- Holds a cast-iron weight on the plain end of a shaft that turns at 970 rpm and shakes at 4.2 g. Through the weight it also clamps a seal ring and a bearing ring against the shaft's collar.
- Datum: the weight's outer face, outward positive.
- Weight: bore 100 mm, with a keyway 28 mm wide and 6.4 mm deep that is open at the outer face; hub 180 mm in diameter.
- Shaft: its end lies at -2 mm and has three M12 threads on a 60 mm circle. Each screw is tightened to about 40 kN.
- The clamp must act on the weight and never bottom on the shaft.
- Room: a guard's window at +36 mm, which the screw heads must clear too; trim plates on the weight from a radius of 160 mm outward.
- Damp, dusty air passes over it.
- 40 a year.

Three screws pull near the middle while the weight pushes back outside its 100 mm bore, so this plate works in bending. Thickness matters more than diameter.

It is a plain disc turned from C45 bar, 130 mm across and 18 mm thick, and zinc-plated against the damp. The diameter overlaps the bore by 15 mm and covers the keyway too. Inside the 1 mm edge chamfer, 120 kN then presses on about 4800 mm² of iron, or 25 MPa.

Across a diameter through one screw hole, half the load acts at a lever of about 19 mm: 60 kN x 19 mm over 116 x 18²/6 mm³ is roughly 180 MPa, which C45 carries.

The inner face is flat. With the shaft's end 2 mm below the weight's face, the plate can't bottom before it clamps. Three 13.5 mm holes on the 60 mm circle pass the M12 screws. Heads and lock washers end at 28 mm, 8 mm short of the window.

The part in build123d (millimetres):

```python
"""Shaft end plate."""

from build123d import *

END_PLATE_D, END_PLATE_T, END_PLATE_PCD = 130, 18, 60
EDGE = 1
CLEAR = {6: 6.6, 8: 9, 10: 11, 12: 13.5, 16: 17.5, 20: 22}
UP = (Align.CENTER, Align.CENTER, Align.MIN)
DOWN = (Align.CENTER, Align.CENTER, Align.MAX)


def circle_of(pcd, count, z=0, start=0, pitch=None):
    return [Rot(0, 0, start + n * (pitch or 360 / count)) * Pos(pcd / 2, 0, z) for n in range(count)]


def end_plate_screws(z):
    return circle_of(END_PLATE_PCD, 3, z, -90)


def drill(places, d, depth):
    with Locations(*places):
        Cylinder(d / 2, depth, align=DOWN, mode=Mode.SUBTRACT)


with BuildPart() as part:
    Cylinder(END_PLATE_D / 2, END_PLATE_T, align=UP)
    chamfer(part.edges().filter_by(GeomType.CIRCLE), EDGE)
    drill(end_plate_screws(END_PLATE_T), CLEAR[12], END_PLATE_T)

result = part.part
```
